- Holds and shields the camera at the nose of a small quadcopter; 300 a year.
- Datum: the frame's top face, below the middle of the motors; x to the tail, z up, mm.
- Camera: 14 mm wide, M2 thread 3 mm deep in each side. It pivots at x = -49.3, z = 11.2. The body reaches 4 mm ahead of the pivot and 5 mm behind; the 13 mm lens reaches 12 mm ahead.
- Tilt set by hand, at least 20 to 40° up, with firm ends.
- Two posts, 4.5 mm thick, at (-36.3, ±10.2). A plate with 6.2 mm bosses closes on them at z = 15.
- Two M2 screws come up through the frame at (-59.5, ±4.5).
- In a crash harder than a 1 m fall the battery slides forward against this piece; its underside is at z = 21.
- Propellers, 64 mm, turn round (-38, ±49.5).

A nose that gets hit should bend before it breaks, so the pod is sintered PA12. Its open back and underside let the powder out.

It is a hood 21.6 mm wide and 26.6 mm high, with a 1.6 mm front and roof. The cheeks are thinned to 1.2 mm so that they give in a crash. They stay thick at the pivot, where small pads bear on the camera. Tightening the two side screws squeezes the cheeks, and friction holds the angle. The floor rises to a ridge whose flanks stop the camera at 15 and 45°, 5° beyond the need at each end.

The lens window runs up the sloping face into the roof, and the camera goes in through it. Sleeves with 5 mm bores slide down the posts, and the plate closes over them. Brass inserts in the floor take the two screws from below. The roof's rear edge stands 5.6 mm above the battery's underside and so stops it.

The model, in build123d:

```python
"""Camera pod."""

import math
from build123d import *

FRAME_Z = 2
FRAME_T = 4.6
BAY = 15
DECK = FRAME_Z + FRAME_T
M2_CLEAR = 2.4
HEAD_BORE = 4.4
INSERT_D, INSERT_H = 3, 3
LEAD_IN = 0.3
FRONT_POST = (-36.3, 10.2)
NOSE_SCREW = (-59.5, 4.5)
NOSE_HALF = 10.8
PLATE_BOSS_D = 6.2
POST_D = 4.5
POST_PLAY = 0.5
POST_SLEEVE = 7
PIVOT_X = -49.3
PIVOT_Z = 17.8
TILT_RANGE = (15, 45)
CAMERA_W = 14
CAMERA_FRONT = 4
CAMERA_BACK = 5
POD_ROWS = [(0, -64.6, 10.8), (12.6, -64.6, 10.8), (18.6, -61, 10.8), (23.6, -57.7, 9.9), (25.2, -56.5, 9.3), (26.2, -55.4, 8.5), (26.6, -54.4, 7.6)]
POD_BACK, POD_CORNER, POD_WALL, POD_ROOF, POD_EDGE = -38.8, 2.2, 1.6, 1.6, 0.6
POD_SILL, POD_BROW, POD_FLOOR = 9, -51, 4.4
POD_SKIN, POD_POCKET = 1.2, [(-62.4, 1.2), (-41, 1.2), (-41, 19), (-49.5, 19), (-54, 8), (-62.4, 8)]  # in each cheek
POD_CORE_X, POD_CORE = -54.2, (4.4, 12, 2.6)  # under the floor
CAMERA_SEAT, CAMERA_PLAY, CAMERA_PAD = 8.8, 0.3, (7, 5)  # only the pads round the screws bear on the camera
UP = (Align.CENTER, Align.CENTER, Align.MIN)


def both(point):
    return [(point[0], -point[1]), point]


def insert_hole(depth=None):
    """The insert stops on a shoulder, and the screw runs on."""
    CounterSinkHole(INSERT_D / 2, INSERT_D / 2 + LEAD_IN, INSERT_H, 90)
    Hole(M2_CLEAR / 2, depth)


def sleeve_bore():
    """What a printed sleeve leaves free to slide down a post."""
    bore = (POST_D + POST_PLAY) / 2
    with BuildPart(mode=Mode.PRIVATE) as room:
        Cylinder(bore, BAY, align=UP)
        Cone(bore + LEAD_IN, bore, 2 * LEAD_IN, align=UP)
    return room.part


def under_camera(tilt, ahead):
    """A point (x, z) of the pod that the camera's underside touches at this tilt."""
    point = (Pos(PIVOT_X, 0, PIVOT_Z - DECK) * Rot(0, tilt, 0) * Pos(-ahead, 0, -CAMERA_W / 2)).position
    return point.X, point.Z


height, front, half = POD_ROWS[-1][0], POD_ROWS[0][1], CAMERA_W / 2 + CAMERA_PLAY
roof, (low, high), bore = height - POD_ROOF, TILT_RANGE, sleeve_bore()
with BuildPart() as pod:
    for z, nose, wide in POD_ROWS:
        with BuildSketch(Plane.XY.offset(z)) as row:
            with Locations(((nose + POD_BACK) / 2, 0)):
                Rectangle(POD_BACK - nose, 2 * wide)
            fillet(row.vertices().group_by(Axis.X)[0], POD_CORNER)
    loft(ruled=True)
    fillet(pod.faces().sort_by(Axis.X)[-1].edges().filter_by_position(Axis.Z, 1, height + 1), POD_EDGE)
    with BuildSketch() as sleeves:
        with Locations(FRONT_POST):
            Circle(POST_SLEEVE / 2)
        with Locations((FRONT_POST[0], NOSE_HALF)):
            Rectangle(POST_SLEEVE + 2, NOSE_HALF - half, align=Align.MAX)
        fillet(sleeves.vertices().filter_by_position(Axis.Y, NOSE_HALF - 0.1, NOSE_HALF + 0.1).sort_by(Axis.X)[1], POD_CORNER)
        mirror(about=Plane.XZ)
    extrude(amount=BAY)
    with BuildPart(mode=Mode.SUBTRACT):  # the camera's room, open below and behind
        with BuildSketch(Plane.YZ.offset(front + POD_WALL)):
            Polygon((-half, 0), (half, 0), (half, roof - 1), (half - 1, roof), (1 - half, roof), (-half, roof - 1), align=None)
        extrude(amount=POD_BACK - front - POD_WALL)
        with BuildSketch(Plane.XZ):  # the floor rises to a ridge, whose two flanks end the camera's tilt
            ridge = CAMERA_W / 2 * math.tan(math.radians(high - low) / 2)
            heel, toe = under_camera(high, -CAMERA_BACK), under_camera(low, CAMERA_FRONT + 0.5)
            Polygon((front, 0), (heel[0], 0), heel, under_camera(low, ridge), toe, (toe[0] - 1, POD_FLOOR), (front, POD_FLOOR), align=None)
        extrude(amount=half, both=True, mode=Mode.SUBTRACT)
    with BuildPart(mode=Mode.SUBTRACT):  # the lens window runs up the slanted face into the roof; the camera goes in through it
        with BuildSketch(Plane.YZ.offset(front)), Locations((0, POD_SILL + height / 2)):
            RectangleRounded(2 * half, height, 3)
        extrude(amount=POD_BROW - front)
        with BuildSketch(), Locations((POD_BROW - height / 2, 0)):
            RectangleRounded(height, 2 * half, 5)
        extrude(amount=height, mode=Mode.INTERSECT)
    for side in (-1, 1):  # the cheeks are thin shells that give in a crash, with a boss at the pivot
        with BuildSketch(Plane.XZ.offset(side * half)) as pocket:
            Polygon(*POD_POCKET, align=None)
            with Locations((PIVOT_X, PIVOT_Z - DECK)):
                Circle(CAMERA_PAD[0] / 2 + 0.2, mode=Mode.SUBTRACT)
            fillet(pocket.vertices(), 0.8)
        extrude(amount=side * (NOSE_HALF - POD_SKIN - half), mode=Mode.SUBTRACT)
    with Locations(*both(FRONT_POST)):
        add(bore, mode=Mode.SUBTRACT)
        with Locations((0, 0, BAY)):
            Cylinder(PLATE_BOSS_D / 2 + POST_PLAY, height, align=UP, mode=Mode.SUBTRACT)
    with Locations((POD_CORE_X, 0)):
        Box(*POD_CORE, align=UP, mode=Mode.SUBTRACT)
    with Locations(Rot(180, 0, 0)), Locations(*both(NOSE_SCREW)):
        insert_hole(POD_FLOOR + 1)
    for side in (-1, 1):
        with Locations(Plane((PIVOT_X, side * half, PIVOT_Z - DECK), z_dir=(0, -side, 0))):
            Cone(CAMERA_PAD[0] / 2, CAMERA_PAD[1] / 2, CAMERA_PLAY, align=UP)
        with Locations(Plane((PIVOT_X, side * NOSE_HALF, PIVOT_Z - DECK), z_dir=(0, side, 0))):
            CounterBoreHole(M2_CLEAR / 2, HEAD_BORE / 2, NOSE_HALF - CAMERA_SEAT, NOSE_HALF)

result = pod.part
```
